To lock a tilting table, this part is drawn into a conical seat in the fixed pedestal and must pass 854 N m to the table's shaft. From the pedestal's outer face, the seat opens at 15° to its axis from 200 mm diameter at 15 mm deep to 208 mm at the face, with a 200 mm chamber behind it down to 48 mm and then a 92 mm bore; the shaft is 47.97 mm with a 14 x 9 x 80 mm key, and a 61.6 mm wave washer on its shoulder, 54 mm deep, pushes the part free from a working height of 2.8 mm. A 60 mm thrust bearing presses with 18 kN on its outer face 37 mm outside, a 210 mm scale ring fits round it, a 20 mm stop pin stands inwards from it at 85 mm radius, 195.4° anticlockwise from the key as seen from outside, and takes 14 kN along its circle, coolant is about, and 30 a year are needed.

The torque goes through the key, and that settles the length. The stop pin gives more than the cone: 14 kN at 85 mm is 1,190 N m, or 49.6 kN on a 24 mm radius. Over 66 mm of straight key standing 3.5 mm into the hub it makes 215 MPa, which C45 carries. So an 84 mm hub reaches back through the chamber into the 92 mm bore, giving 89 mm of length in all.

The cone begins at 201 mm, 2 mm outside the small end of the seat, so it can never bottom there. It touches over 13 mm of depth, and 18 kN presses it at about 8 MPa. Outside the cone the rim is a plain 209.94 mm cylinder for the scale ring.

I turn the disc from solid and broach the keyway. A recess 0.8 mm deep in the hub's end centres the wave washer. The stop pin is pressed 26 mm into a reamed blind hole in the 50 mm thick disc.

The part in CadQuery (millimetres):

```python
"""Tilt disc. z runs outwards along the tilt axis from the table's middle; the pedestal's outer face is at z = 346."""

from math import acos, degrees, radians, tan
import cadquery as cq

RUN = 0.06
KEYS = {15: (5, 5, 16, 3, 2.3), 16: (5, 5, 16, 3, 2.3), 20: (6, 6, 25, 3.5, 2.8), 48: (14, 9, 80, 5.5, 3.8), 55: (16, 10, 45, 6, 4.3)}
WALL_X = 290
CHAMBER_D = {-1: 200, 1: 192}
DISC_X = 383
DISC_BORE = 48
DISC_HUB_X = 294
CONE_X, CONE_ANGLE = 331, 15  # small end and half angle of the cone that clamps the tilt
SCALE_BORE, WAVE_D, WAVE_X, WAVE_H = 210, 62, WALL_X + 2, 2.8  # seat of the tilt scale's ring; room of the wave washer that frees the cone
STOP_R = 85
STOP_D = 20
PIN_DEEP = 26
LEVEL_DROP = 78
LEVEL_RISE = 8
STOP_ANGLE = 180 - LEVEL_RISE + degrees(acos(LEVEL_DROP / STOP_R))


def cone(station):
    """A point of the tilt clamp's cone."""
    return CHAMBER_D[-1] + 2 * (station - CONE_X) * tan(radians(CONE_ANGLE)), station


CONE_END = CONE_X + (SCALE_BORE - RUN - CHAMBER_D[-1]) / 2 / tan(radians(CONE_ANGLE))
TILT_DISC = [(DISC_BORE, WAVE_X + WAVE_H), (WAVE_D, WAVE_X + WAVE_H), (WAVE_D, DISC_HUB_X), (84, DISC_HUB_X), (84, CONE_X + 2), cone(CONE_X + 2),
             (SCALE_BORE - RUN, CONE_END), (SCALE_BORE - RUN, DISC_X), (DISC_BORE, DISC_X)]


def keyway(shaft):
    return cq.Workplane("XY").box(shaft / 2 + KEYS[shaft][4], KEYS[shaft][0], 1000, centered=(False, True, True))


disc = (
    cq.Workplane("XZ")
    .polyline([(d / 2, station) for d, station in TILT_DISC])
    .close()
    .revolve(360, (0, 0, 0), (0, 1, 0))
)

# chamfers of the outer face, the hub and the inner end of the bore
disc = disc.faces(">Z").edges().chamfer(0.5)
disc = disc.faces("<Z").edges(cq.selectors.RadiusNthSelector(-1)).chamfer(1)
disc = disc.edges(
    cq.selectors.BoxSelector(
        (-DISC_BORE / 2 - 1, -DISC_BORE / 2 - 1, WAVE_X + WAVE_H - 0.2),
        (DISC_BORE / 2 + 1, DISC_BORE / 2 + 1, WAVE_X + WAVE_H + 0.2),
        boundingbox=True,
    )
).chamfer(0.5)

disc = disc.cut(keyway(DISC_BORE))

# blind hole of the stop pin
pin_hole = (
    cq.Workplane("XY", origin=(0, 0, CONE_X + 2))
    .polarArray(STOP_R, STOP_ANGLE, 360, 1)
    .circle(STOP_D / 2)
    .extrude(PIN_DEEP)
)

result = disc.cut(pin_hole)
```
